Please draw the carrier for the pick-up coil in a hardness tester. A magnet flies through the guide tube inside it, and the coil's position decides where the speed is read.

Datum is the inner face of the nose's end wall, z rearward. The winding is 600 turns of 0.07 mm enamelled wire and must be centred at z = 3. The nose bore around it is 14.5 mm. The guide tube through it is 10 mm outside, is pushed in from the rear, and needs steadying in the nose some way behind its thread. The two coil leads go rearward and leave the nose through a side hole centred at z = 23.6. They are hair-thin and need a place to be fixed before they leave. A loading tube comes forward to z = 24. The carrier must insulate and be non-magnetic. It sees no load beyond handling and knocks. Quantity: 3,000 a year.

Insulating, thin-walled and repeated 3,000 times a year, this is a moulding, in PA6. Two halves part across the flanges and a core pin makes the bore.

The first flange is 0.8 thick and rests on the end wall. A winding space 4.4 long follows, so the coil's centre falls at z = 3.0. The barrel is 12 across. The copper of 600 turns fills about half of a space 1 mm deep, so the coil stays within 14 mm.

I carry the barrel on to 17 mm. A third flange at its end, 14.4 across in the 14.5 bore, steadies the guide tube. The plain barrel between the second and third flanges is where the leads are glued. Both those flanges have a 2.4 mm notch for them.

The bore tapers from 10.4 at the front to 10.1 at the rear. That frees the core pin and puts the close fit on the tube at the steadying flange.

The part in CadQuery (millimetres):

```python
"""Bobbin. Behind the winding its barrel anchors the leads, and a third flange steadies the guide tube in the nose."""

import cadquery as cq

BOBBIN_L, BOBBIN_WALL, BOBBIN_D, STEADY_L, LEAD_NOTCH = 17, 0.8, 14.4, 1.5, 2.4
COIL_L = 4.4
TUBE_D = 10
BOBBIN_BORE, BOBBIN_MOUTH, BARREL_D = TUBE_D + 0.1, TUBE_D + 0.4, 12


def rod(d, z0, z1):
    return cq.Workplane("XY", origin=(0, 0, z0)).circle(d / 2).extrude(z1 - z0)


def cone(d0, d1, z0, z1):
    return (
        cq.Workplane("XZ")
        .polyline([(0, z0), (d0 / 2, z0), (d1 / 2, z1), (0, z1)])
        .close()
        .revolve(360, (0, 0, 0), (0, 1, 0))
    )


notch = cq.Workplane("XY", origin=(0, BOBBIN_D / 2, 0)).box(LEAD_NOTCH, BOBBIN_D / 2, 3 * BOBBIN_L)

bobbin = (
    rod(BOBBIN_D, BOBBIN_WALL + COIL_L, 2 * BOBBIN_WALL + COIL_L)
    .union(rod(BOBBIN_D, BOBBIN_L - STEADY_L, BOBBIN_L))
    .cut(notch)
    .union(rod(BOBBIN_D, 0, BOBBIN_WALL))
    .union(rod(BARREL_D, 0, BOBBIN_L))
    .cut(cone(BOBBIN_MOUTH, BOBBIN_BORE, 0, BOBBIN_L))
)

result = bobbin
```
